With a router's lid off, a technician must not touch its two mains supplies or the backs of its inlets. The part that prevents this also steers air: a fan in the rear wall should draw along both supplies. 20,000 a year.

Millimetres from the case's left side (x), front (y) and underside (z):

- Supplies: x 323.6 to 434.4, y 39.2 to 140.8, up to z 31.6.
- Inlets reach forward from the rear wall (inner face y 192) to about y 169.
- Four M3-threaded posts end at z 37.6: x 326.8 and 431.2, y 42.4 and 137.6.
- Fan: x 351.5 to 391.5, y 164 to 192, up to z 42.
- The main board ends at x 313; the case's side wall is at x 440.8, its floor at z 1 and its lid at z 42.5.
- Air comes from the left and the front; openings in the left side at most 5 across.

The case's floor and right wall already close two sides, so the part has two bends: a top, a left wall and a front wall, in 0.8 mm galvanised steel from a progressive die.

The top lies on the four posts, 6 mm above the tallest supply part, and runs from y 30 to 186, over the inlets too. Screw heads still pass under the lid.

The left wall goes down at x 315, between main board and supplies, and stops 2 mm above the floor. It has 76 holes of 4.8 mm, about 1,370 mm² in all, spread along the supplies so that air enters beside them.

The front wall goes down at y 30, just ahead of the rack ears' screws, and also stops 2 mm above the floor. Left open, this end would be about 125 mm wide and 37 high, and the supplies begin 9 mm behind it: with the lid off a finger would touch them. The wall has 60 more holes of 4.8 mm, about 1,090 mm²; with those of the left wall that is about twice the area of a 40 mm circle at the fan.

For each supply's pair of low-voltage leads the front wall has a slot 5 mm wide with coined edges, open below so that the guard goes on over the leads. They rise from their headers at z 16.6, so the slot reaches up to z 25. Each pair must run straight forward through its slot before it turns left, which takes up to 20 mm more lead; this is asked of the wiring's designer.

No gap in or round the front wall is over 6 mm wide, so a test finger of 12 mm gets only its tip in, and the supplies begin 39.2 − 30.8 = 8.4 mm behind the wall. A test finger must still show that no mains part is in reach there.

The fan stands higher than the posts, so the top has a notch 42 mm wide round it, 1 mm clear at the sides and in front.

The model, in CadQuery:

```python
"""Supply guard. It covers supplies and inlets, and makes the second fan draw its air along both supplies."""

import math

import cadquery as cq

REAR = 193
H = 43.5
T = 1  # sheet
STANDOFF, PCB_T = 6, 1.6
PCB = STANDOFF + PCB_T  # top of the board
M3_HOLE = 3.4
FANS = (276, 371.5)
FAN = 40
FAN_T = 28
SUPPLIES = (349, 409)
SUPPLY_Y = 90
SUPPLY_HOLES = (44.45, 95.25)
SUPPLY_POSTS = [(x + i * SUPPLY_HOLES[0] / 2, SUPPLY_Y + j * SUPPLY_HOLES[1] / 2) for x in SUPPLIES for i in (-1, 1) for j in (-1, 1)]
GUARD_POSTS = SUPPLY_POSTS[:2] + SUPPLY_POSTS[6:]
POST, GUARD_T, GUARD_X, GUARD_Y = 30, 0.8, (315, 436.5), (30, 186)
LEAD_SLOT_W, LEAD_SLOT_TOP = 5, 25  # in the front wall, for each supply's low-voltage leads
GUARD = PCB + POST


def block(x0, x1, y0, y1, z0, z1):
    return cq.Workplane("XY", origin=(x0, y0, z0)).box(x1 - x0, y1 - y0, z1 - z0, centered=False)


(left, right), (front, rear) = GUARD_X, GUARD_Y
top = GUARD + GUARD_T
corner = 3 * GUARD_T  # the two bends stop this far from the corner between them

# Bent sheet, with an inside bend radius of GUARD_T
guard = (
    cq.Workplane("XZ", origin=(0, rear, 0))
    .moveTo(left, 3)
    .lineTo(left, top - 2 * GUARD_T)
    .tangentArcPoint((left + 2 * GUARD_T, top), relative=False)
    .lineTo(right, top)
    .lineTo(right, GUARD)
    .lineTo(left + 2 * GUARD_T, GUARD)
    .tangentArcPoint((left + GUARD_T, GUARD - GUARD_T), relative=False)
    .lineTo(left + GUARD_T, 3)
    .close()
    .extrude(rear - front - corner)
)

# Front wall, folded down from the top in the same way
guard = guard.union(
    cq.Workplane("YZ", origin=(left + corner, 0, 0))
    .moveTo(front, 3)
    .lineTo(front, top - 2 * GUARD_T)
    .tangentArcPoint((front + 2 * GUARD_T, top), relative=False)
    .lineTo(front + corner, top)
    .lineTo(front + corner, GUARD)
    .lineTo(front + 2 * GUARD_T, GUARD)
    .tangentArcPoint((front + GUARD_T, GUARD - GUARD_T), relative=False)
    .lineTo(front + GUARD_T, 3)
    .close()
    .extrude(right - left - corner)
)

# Slots for the leads, open below; their edges are coined
for x in SUPPLIES:
    guard = guard.cut(block(x - LEAD_SLOT_W / 2, x + LEAD_SLOT_W / 2, front, front + GUARD_T, 3, LEAD_SLOT_TOP))

# Notch for the second fan
guard = guard.cut(block(FANS[1] - FAN / 2 - 1, FANS[1] + FAN / 2 + 1, REAR - T - FAN_T - 1, rear, GUARD, H))

# Air holes in a hexagonal pattern, every other column half a pitch higher
pitch = 2 * 3.1
vents = [
    ((i - 9) * pitch * math.sqrt(3) / 2, (j - 1.5 + (0.25 if i % 2 else -0.25)) * pitch)
    for i in range(19)
    for j in range(4)
]
guard = (
    guard.copyWorkplane(cq.Workplane("YZ", origin=(left, SUPPLY_Y, 20)))
    .pushPoints(vents)
    .circle(2.4)
    .cutBlind(GUARD_T)
)

# The same air holes in the front wall, without those that would meet the slots
middle = sum(SUPPLIES) / 2
front_vents = [(x, z) for x, z in vents if all(abs(middle + x - slot) > 6 for slot in SUPPLIES)]
guard = (
    guard.copyWorkplane(cq.Workplane("XZ", origin=(middle, front + GUARD_T, 20)))
    .pushPoints(front_vents)
    .circle(2.4)
    .cutBlind(GUARD_T)
)

# Screw holes over the posts
guard = (
    guard.copyWorkplane(cq.Workplane("XY", origin=(0, 0, top)))
    .pushPoints(GUARD_POSTS)
    .hole(M3_HOLE, GUARD_T)
)

result = guard
```
